Needed: 9,000 a year, six per robot tool changer. Each holds the working pieces of a self-closing air valve in the body and can be replaced with hand tools. Depths run from the coupling face.

- Body hole, open at the rear: 4.7 mm throat down to a shoulder at 3.45; 7 mm bore from there to 11; M8 × 1 to 19.2; 8.3 mm to 21.3; 10.2 mm to the rear face at 23, which the robot flange covers.
- Valve seat: a 4 × 1.5 O-ring against the shoulder, to be held firmly.
- Ball: 5 mm, centre at 5.5 when shut; a nose on the tool pushes it back, and it must stop after 1.5 mm.
- Spring behind the ball: 4.2 mm outside, 5.7 mm long when shut.
- Air enters from the side at 7.5 through a 4.2 mm hole.
- Rear seal: 6.5 × 1 O-ring.
- 0.7 MPa, with condensate.

One turned piece does three jobs: it clamps the seat, guides the ball and plugs the rear. Free-cutting brass C360 suits this many small turned parts and stands the condensate.

The head lands on the step at 21.3 mm, which puts the nose at 4.7 mm. The O-ring is left 1.25 mm for its 1.5 mm cord, a 17% squeeze that does not depend on how hard the retainer is tightened.

The sleeve's 5.2 mm bore guides the ball. It steps down to 4.5 mm, and the ball lands on that edge after 1.5 mm of travel. The spring sits in the pocket below, on a floor at 13 mm.

Two cross holes make four 2.5 mm windows for the air. The ball partly covers them when it is pushed back, so the flow is to be tested. A 6.7 mm neck under the head takes the rear seal, and a hexagon socket takes a 4 mm key.

CAD program (CadQuery, mm):

```python
"""Valve retainer. Screws in from the rear up to its head. Its sleeve guides the ball and clamps the rubber seat against the body's shoulder."""

from math import cos, radians, sqrt, tan
import cadquery as cq

EDGE = 0.2
LEAD_IN = 0.3
BODY_T = 23
M8_FINE = (8, 1)
DRILL_POINT = 118
SEAT_RING = (4, 1.5)  # O-ring; more than half of its cord lies outside the body's throat and the sleeve's bore
SEAT_GLAND = (-3.45, -4.7)  # the body's shoulder and the retainer's nose
VALVE_SINK = (10.2, 1.7)
RETAINER_HEAD = (9.7, 1.4)
RETAINER_NECK = (6.7, 1.6)
RETAINER_THREAD_Z = -12.6
RETAINER_SOCKET = (4.05, 3)  # hexagon
RETAINER_PILOT = (4.1, 3.8)
SLEEVE_D = 6.5
SLEEVE_BORE_D = 5.2
WINDOW_D = 2.5  # four let the air into the sleeve
WINDOW_Z = -6.8
WINDOW_ANGLES = (0, 90)  # each drilled right through
VALVE_BALL_D = 5
VALVE_LIFT = 1.5
VALVE_POCKET_D = 4.5
VALVE_FLOOR = -13
RETAINER_SEAT_Z = VALVE_SINK[1] - BODY_T
RETAINER_REAR = RETAINER_SEAT_Z - RETAINER_HEAD[1]
RETAINER_NECK_Z = RETAINER_SEAT_Z + RETAINER_NECK[1]
SEAT_Z = sum(SEAT_GLAND) / 2
SEAT_BITE = 0.15  # the ball sinks so far into the rubber
VALVE_BALL_Z = SEAT_Z - sqrt(((VALVE_BALL_D + SEAT_RING[1]) / 2 - SEAT_BITE) ** 2 - (sum(SEAT_RING) / 2) ** 2)
VALVE_STOP_Z = VALVE_BALL_Z - VALVE_LIFT - sqrt(VALVE_BALL_D**2 - VALVE_POCKET_D**2) / 2


def point_height(d):
    return d / 2 / tan(radians(DRILL_POINT / 2))


sleeve, bore, pocket, screw, neck, head = SLEEVE_D / 2, SLEEVE_BORE_D / 2, VALVE_POCKET_D / 2, M8_FINE[0] / 2, RETAINER_NECK[0] / 2, RETAINER_HEAD[0] / 2
nose = SEAT_GLAND[1]
pilot, pilot_end = RETAINER_PILOT[0] / 2, RETAINER_REAR + RETAINER_PILOT[1]
section = [
    (0, VALVE_FLOOR), (pocket, VALVE_FLOOR), (pocket, VALVE_STOP_Z), (bore, VALVE_STOP_Z), (bore, nose), (sleeve - EDGE, nose), (sleeve, nose - EDGE),
    (sleeve, RETAINER_THREAD_Z), (screw, RETAINER_THREAD_Z - screw + sleeve), (screw, RETAINER_NECK_Z), (neck, RETAINER_NECK_Z), (neck, RETAINER_SEAT_Z),
    (head, RETAINER_SEAT_Z), (head, RETAINER_REAR + LEAD_IN), (head - LEAD_IN, RETAINER_REAR),
    (pilot, RETAINER_REAR), (pilot, pilot_end), (0, pilot_end + point_height(RETAINER_PILOT[0])),
]
retainer = cq.Workplane("XZ").polyline(section).close().revolve(360, (0, 0, 0), (0, 1, 0))

window = cq.Workplane("YZ", origin=(0, 0, WINDOW_Z)).circle(WINDOW_D / 2).extrude(SLEEVE_D, both=True)
for angle in WINDOW_ANGLES:
    retainer = retainer.cut(window.rotate((0, 0, 0), (0, 0, 1), angle))

socket = (
    cq.Workplane("XY", origin=(0, 0, RETAINER_REAR))
    .polygon(6, RETAINER_SOCKET[0] / cos(radians(30)))
    .extrude(RETAINER_SOCKET[1])
)
result = retainer.cut(socket)
```
